- Needed: 24,000 a year, to close unused adapter positions in a coated steel panel.
- Datum: centre of the opening, on the panel's front face.
- Opening: 9.76 mm wide and 26.16 mm high when finished. The sheet is 1.14 mm thick, 1.30 mm at most.
- Two 2.3 mm screw holes, 15.35 mm above and below the centre, must be covered as well.
- Pressed in from the front by hand; must not rattle. It comes out by a pinch from behind, or prised from the front.
- The face is seen from the aisle.
- Indoors, dusty, -20 to +60 °C, with changing humidity.

The screw holes reach 33 mm from end to end, so the face is 35 mm long. It is 11.5 mm wide and 2 mm thick, with a 1 mm bevel.

The catch has to sit just over 1 mm behind the face, and an arm that short can't bend. I run a spine 12 mm back from the face and fold two arms forward from its end. Each is 0.9 mm thick at the root, thickens to 1.7 mm at the catch and flexes over about 9 mm. Passing the opening bends it by 0.67 mm. An even 0.9 mm arm would see 1.1% strain; this one bends mostly near its root and sees about 1.9% there, counting the fold as rigid, which nylon 6 takes easily.

The arms' tips slope at 45 degrees and stay sprung against the opening's long edges whatever the coat's thickness, so the blank doesn't rattle. The foot of the spine, 25.7 mm long, locates it in height and leaves 0.46 mm for the nylon to swell with moisture.

It is moulded with the face in the cavity, and two slides form the spine and arms.

The model, in CadQuery:

```python
"""Blanking plug. z = 0 lies on the plate. Two arms rise from the spine's end and press their 45 degree tips behind the opening's long edges."""

import cadquery as cq

DRAFT, FACE_DRAFT, FIT, ROOT_R = 0.5, 1, 0.2, 0.3
SHEET = 1
OPENING_W = 9.9
BLANK_W, BLANK_L, BLANK_T, BLANK_R, BLANK_EDGE = 11.5, 35, 2, 0.6, 1
SPINE_T, SPINE_L, SPINE_H = 1.2, 25.7, 1.5  # the foot leaves room for the coat and for the nylon to swell
SNAP_W, SNAP_T, SNAP_H, SNAP_FOLD = 12, 0.9, 12, 2.6
SNAP_CATCH, SNAP_PRELOAD = 0.55, 0.05  # on the bare sheet; the coat bends each arm 0.2 more

edge, floor = OPENING_W / 2 + SNAP_PRELOAD, SPINE_T - SNAP_H
tip, crest = (edge - FIT, FIT - SHEET), (edge + SNAP_CATCH, -SHEET - SNAP_CATCH)

outline = cq.Sketch().rect(BLANK_W, BLANK_L).vertices().fillet(BLANK_R).reset()
blank = cq.Workplane("XY").placeSketch(outline).extrude(BLANK_T, taper=FACE_DRAFT)

# bevel round the face
bevel = (
    cq.Workplane("XY")
    .rect(BLANK_W + 2 * (BLANK_T - BLANK_EDGE), BLANK_L + 2 * (BLANK_T - BLANK_EDGE))
    .extrude(BLANK_T, taper=45)
)

half = [
    (SNAP_FOLD, -SNAP_H), crest, tip, (tip[0] - SNAP_T, tip[1]),
    (SNAP_FOLD + ROOT_R - SNAP_T, floor), (SPINE_T / 2, floor), (SPINE_T / 2, BLANK_EDGE),
]
profile = (
    cq.Sketch()
    .polygon(half + [(-x, y) for x, y in reversed(half)] + half[:1])
    .vertices(">>Y[1]").fillet(SNAP_T / 2).reset()
    .vertices("<Y").fillet(SPINE_T).reset()
)
arms = (
    cq.Workplane("XZ")
    .placeSketch(profile)
    .extrude(SNAP_W / 2, taper=DRAFT)
    .mirror("XZ", union=True)
)

# the spine's foot fills the opening's length
foot = cq.Workplane("XY").rect(SPINE_T + FIT, SPINE_L).extrude(-SPINE_H, taper=FACE_DRAFT)

result = blank.intersect(bevel).union(arms).union(foot)
```
